- Inner top plate of a lantern body. The roof is pulled down on to the body by an M6 stud that stands on this plate, 67 mm forward of the datum.
- Datum: the middle of the body's rear edge. Inside, the body is 148.96 x 116.48 mm, of 1.52 mm steel, with 1.52 mm inside radii in front.
- The body's top rim has three notches, 50 mm long and 5.54 mm deep: one mid-front and one in each side, centred 67 mm forward of the datum.
- A washer 30 mm across and 2.5 mm thick fills the space between plate and roof, round the stud.
- A bar on the roof fills the rearmost 4.8 mm.
- Three pane strips are screwed on from below: M3 pairs 50 mm apart, 20.5 mm in from the walls, the side pairs centred 67 mm forward. Their feet reach 26.5 mm in.
- Warm air from a 60 W lamp must leave: 150 mm2 or more.
- 600 a year.

The height of this plate decides whether the 2.5 mm washer fits, so I let the body set it. Three tabs, 49.8 mm long, lie on the bottoms of the notches. With 3.04 mm plate in a 5.54 mm notch, exactly 2.5 mm stays open above, and the welder has nothing to measure.

Those openings let out the air: 3 x 50 x 2.5 is 375 mm2. It reaches them through four 8 mm holes, 201 mm2 together, set 82 mm forward. There they miss the strips' feet, and the nearest edge is 15.8 mm from the stud's axis, just outside the washer.

The same thickness gives the M3 screws six turns of thread, drilled and tapped after laser cutting. The plate is mild steel, for welding to the body and for the welded stud.

Its rear edge stops 5.3 mm short of the body's, 0.5 mm clear of the roof's bar. The front corners are rounded to 2 mm to clear the body's folds.

The model, in FreeCAD:

```python
"""Ceiling. Like the floor, but it ends before the bar on the roof (SCROLL_T thick), and three tabs set its height."""

import FreeCAD as App
import Part
from FreeCAD import Vector

SHEET = 1.52
PLATE = 3.04
SCROLL_T = 4.76
TAB_PLAY = 0.2  # of a tab in its slot
CAGE_W = 152
CAGE_D = 118
VENT_L = 50
DRAIN_D, DRAIN_X, DRAIN_Y = 8, (-39, -13, 13, 39), -82  # drains in the floor, vents in the ceiling
INSIDE_W, INSIDE_D = CAGE_W - 2 * SHEET, CAGE_D - SHEET
GLASS_T = 3
CHANNEL_WALL = 1.5
SQUEEZE = 0.5
CHANNEL_W = GLASS_T + 2 * CHANNEL_WALL
RETAINER_PITCH, RETAINER_HOLE_Y = 50, 15
RETAINER_IN = CHANNEL_W - SQUEEZE
SIDE_RETAINER_L = 87
PLAY = 0.5
SIDE_PANE_Y = -INSIDE_D + CHANNEL_W + SIDE_RETAINER_L / 2  # middle of the side strips and side notches
PANES = [
    App.Placement(Vector(0, -INSIDE_D, 0), App.Rotation()),
    *(
        App.Placement(Vector(s * INSIDE_W / 2, SIDE_PANE_Y, 0), App.Rotation(Vector(0, 0, 1), 90 * s))
        for s in (-1, 1)
    ),
]
RETAINER_HOLES = [Vector(s * RETAINER_PITCH / 2, RETAINER_IN + RETAINER_HOLE_Y, 0) for s in (-1, 1)]
RETAINER_TAPS = [pane.multVec(hole) for pane in PANES for hole in RETAINER_HOLES]


def make_floor():
    """The plate at full depth, without its tabs; the body's floor is cut the same."""
    drains = [Part.makeCylinder(DRAIN_D / 2, PLATE, Vector(x, DRAIN_Y, 0)) for x in DRAIN_X]
    taps = [Part.makeCylinder(3 / 2, PLATE, tap) for tap in RETAINER_TAPS]  # M3
    plate = Part.makeBox(INSIDE_W, INSIDE_D, PLATE, Vector(-INSIDE_W / 2, -INSIDE_D, 0))
    front_corners = [
        e for e in plate.Edges
        if e.BoundBox.ZLength > PLATE / 2 and e.BoundBox.YMax < -INSIDE_D / 2
        and e.BoundBox.YLength < PLATE / 2
    ]
    return plate.makeFillet(SHEET + 0.5, front_corners).cut(drains + taps)


ceiling = make_floor().cut(
    Part.makeBox(CAGE_W, 2 * (SCROLL_T + PLAY), PLATE, Vector(-CAGE_W / 2, -(SCROLL_T + PLAY), 0))
)
tab = Part.makeBox(VENT_L - TAB_PLAY, SHEET, PLATE, Vector(-(VENT_L - TAB_PLAY) / 2, -SHEET, 0))
ceiling = ceiling.multiFuse([tab.transformed(pane.toMatrix()) for pane in PANES])

result = ceiling.removeSplitter()
Part.show(result)
```
